The head caps a robot's tower and holds its touch display at hand height. Datum: centre of the head's foot; y to the rear, z square to the foot.

- Tower rim: 303 × 313 mm, corner radius 46, sloping 15° up to the rear.
- M4 studs at (±138, ±60) hook into the tower; a locking angle takes M4 screws at (±30, 139).
- Display: body 165 × 104 × 6 mm, put in from below, its upper face about 51 mm high and tilted 4° further. A plate behind it has M3 screws on 184 × 80 mm. A user may press with 100 N.
- A 240 × 254 mm panel with bowed sides is glued on top.
- Seven microphones, 8 mm apart, on a 64 × 12 mm board, face the user.
- Two flag staffs, 4.5 mm, stand almost upright from (±131, 124), leaning 3° outward.
- Wiped with disinfectant.
- 200 a year, for at least five years.

The shape tapers with bowed sides and needs ten screw points inside. Formed sheet would need every boss glued on. Over 1,000 heads a mould is worth its price, so I mould it in black ABS, 3 mm thick. Alcohol and some other disinfectants can craze ABS where it is under stress, so the robot's manual must name one that the maker of the ABS allows.

It narrows from the rim to the panel, so the tool opens along z without slides. The display's face is tilted by 4°, so I taper its opening by 8°; every side keeps at least 4° of draft.

Six bosses, 11 mm across, take heat-set M4 inserts in 5.6 mm holes, with 2.7 mm of plastic round them. Ribs tie them to the walls. They are 1.8 mm thick at the foot, 60% of the wall, but their draft thickens them to about 2.3 mm higher up, or 75%, so a faint sink may show outside at the rear. Four shorter bosses hold the display's plate, and a 100 N press in a corner of the screen pulls on the nearest with about 75 N.

The insert seats are cored slightly small and drilled straight. The flag sockets, 4.7 mm, and the 2 mm microphone holes are drilled too, since they lean away from the tool's opening.

The part in CadQuery (millimetres):

```python
"""Head."""

import math
import cadquery as cq

HEAD_Z, HEAD_TILT, HEAD_GAP = 911, 15, 0.4  # the tower's top edge, on its axis
FACE_RISE, FACE_Y, FACE_TILT = 51, -3, 4  # the screen face, from the head's foot
FACE_W, FACE_L, FACE_CORNER, FACE_BULGE = 240, 254, 30, 4
HEAD_ROWS = [(0, 303, 313, 46, 0.3), (8, 298, 308, 45, 0.4), (27, 274, 285, 40, 2), (FACE_RISE, FACE_W, FACE_L, FACE_CORNER, FACE_BULGE)]  # height, width, length, corner, bulge
HEAD_WALL, HEAD_RIB, HEAD_GATE_Y = 3, 1.8, 156.2
SCREEN_Y = 4
DISPLAY_W, DISPLAY_L, DISPLAY_T = 165, 104, 6
DISPLAY_SCREWS = (184, 80)
HEAD_BOSS, HEAD_BOSS_H, HEAD_INSERT, HEAD_INSERT_DEEP = 11, 46, 5.6, 10  # for M4 heat-set inserts
STUD_X = 138
STUD_Y = 60
ANGLE_SCREW_X = 30
ANGLE_SCREW_Y = 139
MIC_HOLES, MIC_PITCH, MIC_D, MIC_RISE = 7, 8, 2, 31
MIC_Y, MIC_SLOPE, MIC_SEAT, MIC_SIZE = -139.6, 32, 3.4, (64, 12)
STAFF_FOOT = (131, 119, 945)
STAFF_LEAN = 3
STAFF_SOCKET, STAFF_GRIP = 4.7, 15
SIDES = (1, -1)


def sin(degrees):
    return math.sin(math.radians(degrees))


def cos(degrees):
    return math.cos(math.radians(degrees))


def four(x, y, z=0):
    return [(i * x, j * y, z) for i in SIDES for j in SIDES]


def pattern(size, z=0):
    return four(size[0] / 2, size[1] / 2, z)


RIM = cq.Location((0, 0, HEAD_Z), (HEAD_TILT, 0, 0))
HEAD = RIM * cq.Location((0, -0.6, HEAD_GAP))
FACE = cq.Location((0, FACE_Y, FACE_RISE), (FACE_TILT, 0, 0))  # in the head's frame
STAFFS = [cq.Location((side * STAFF_FOOT[0], *STAFF_FOOT[1:]), (0, side * STAFF_LEAN, 0)) for side in SIDES]


def pillow(width, length, corner, bulge, inset=0):
    """A rounded rectangle with bowed sides."""
    x, y = width / 2 - inset, length / 2 - inset
    outline = (
        cq.Workplane()
        .moveTo(-x, -y)
        .threePointArc((0, -y - bulge), (x, -y))
        .threePointArc((x + bulge, 0), (x, y))
        .threePointArc((0, y + bulge), (-x, y))
        .threePointArc((-x - bulge, 0), (-x, -y))
        .close()
        .val()
    )
    return outline.fillet2D(corner - inset, outline.Vertices())


def head_body(inset=0):
    sections = []
    for z, *outline in HEAD_ROWS:
        share = z / FACE_RISE
        place = cq.Location((0, FACE_Y * share, z - inset * share), (FACE_TILT * share, 0, 0))
        sections.append(pillow(*outline, inset * (1.05 - share / 2)).moved(place))
    gate = cq.Plane((0, HEAD_GATE_Y, 0), (1, 0, 0), (0, cos(1), sin(1)))
    land = cq.Workplane(gate).rect(400, 200).extrude(10)
    return cq.Workplane(obj=cq.Solid.makeLoft(sections)).cut(land)  # a land for the gate at the rear foot


def cones(points, foot, top, height, frame=cq.Location()):
    """Equal cones standing on points of a frame."""
    cone = cq.Solid.makeCone(foot, top, height)
    return cq.Workplane(obj=cq.Compound.makeCompound([cone.moved(frame * cq.Location(point)) for point in points]))


def ribs(points, width, length, height=34, taper=0.6):
    """Upright ribs that widen towards the top."""
    grow = 2 * height * math.tan(math.radians(taper))
    rib = cq.Workplane().rect(width, length).workplane(offset=height).rect(width + grow, length + grow).loft().val()
    return cq.Workplane(obj=cq.Compound.makeCompound([rib.moved(cq.Location(point)) for point in points]))


MIC = (
    cq.Location((0, MIC_Y, MIC_RISE), (-90 - MIC_SLOPE, 0, 0)) * cq.Location((0, 0, MIC_SEAT))
)  # the microphones' seat, facing into the head
SCREEN = FACE * cq.Location((0, SCREEN_Y, 0))
STAFF_SOCKETS = [HEAD.inverse * staff for staff in STAFFS]
HEAD_STUDS = four(STUD_X, STUD_Y)
ANGLE_SCREWS = [(side * ANGLE_SCREW_X, ANGLE_SCREW_Y, 0) for side in SIDES]
HEAD_INSERTS = HEAD_STUDS + ANGLE_SCREWS


def head_moulding():
    """The head as it leaves the mould, which opens along z."""
    sockets = []
    for socket in STAFF_SOCKETS:
        x, y, z = (socket * cq.Location((0, 0, STAFF_GRIP))).toTuple()[0]
        sockets.append((x, y + 0.8, z))

    # core pins: pilots for the inserts' seats and for the flag sockets
    pins = (
        cones(HEAD_INSERTS, HEAD_INSERT / 2 - 0.2, HEAD_INSERT / 2 - 0.7, HEAD_BOSS_H)
        .union(cq.Workplane().pushPoints(sockets).circle(2.2 / 2).extrude(20))
        .intersect(head_body(HEAD_WALL - 0.6))
    )

    # bosses, ribs and pads inside
    mic_outline = cq.Workplane(cq.Plane(MIC)).rect(MIC_SIZE[0] + 2, MIC_SIZE[1] + 2).val()
    mic_pad = cq.Solid.extrudeLinear(mic_outline, [], cq.Vector(0, 0, 4))
    seats = (
        cones(HEAD_INSERTS, HEAD_BOSS / 2, HEAD_BOSS / 2 + 0.5, HEAD_BOSS_H)
        .union(ribs([(math.copysign(STUD_X + 9, x), y, 0) for x, y, _ in HEAD_STUDS], 12, HEAD_RIB))
        .union(ribs([(x, y + 11, 0) for x, y, _ in ANGLE_SCREWS], HEAD_RIB, 16))
        .union(cones(sockets, 3.8, 4.2, 20))
        .union(cones(pattern(DISPLAY_SCREWS, -DISPLAY_T), 4, 5, DISPLAY_T, SCREEN))
        .union(cq.Workplane(obj=mic_pad))
    )
    room = head_body(HEAD_WALL).cut(seats)

    # the screen's window widens into the head
    deep = HEAD_WALL + 1
    grow = deep * math.tan(math.radians(2 * FACE_TILT))
    outer = cq.Sketch().rect(DISPLAY_W + 1, DISPLAY_L + 1).vertices().fillet(1)
    inner = cq.Sketch().rect(DISPLAY_W + 1 + 2 * grow, DISPLAY_L + 1 + 2 * grow).vertices().fillet(1 + grow)
    window = cq.Workplane(cq.Plane(SCREEN)).placeSketch(outer, inner.moved(cq.Location((0, 0, -deep)))).loft()

    return head_body().cut(room).cut(window).cut(pins)


head = (
    head_moulding()
    # for M3 heat-set inserts
    .cut(cq.Workplane(cq.Plane(SCREEN)).pushPoints(pattern(DISPLAY_SCREWS)).circle(4 / 2).extrude(DISPLAY_T, both=True))
    # drilled straight for the M4 inserts
    .cut(cq.Workplane().pushPoints(HEAD_INSERTS).circle(HEAD_INSERT / 2).extrude(HEAD_INSERT_DEEP))
)
for socket in STAFF_SOCKETS:
    head = head.cut(cq.Workplane(cq.Plane(socket)).circle(STAFF_SOCKET / 2).extrude(70))
head = head.cut(
    cq.Workplane(cq.Plane(MIC))
    .rarray(MIC_PITCH, 1, MIC_HOLES, 1)
    .circle(MIC_D / 2)
    .extrude(3 * MIC_SEAT / 2, both=True)
)

result = head
```
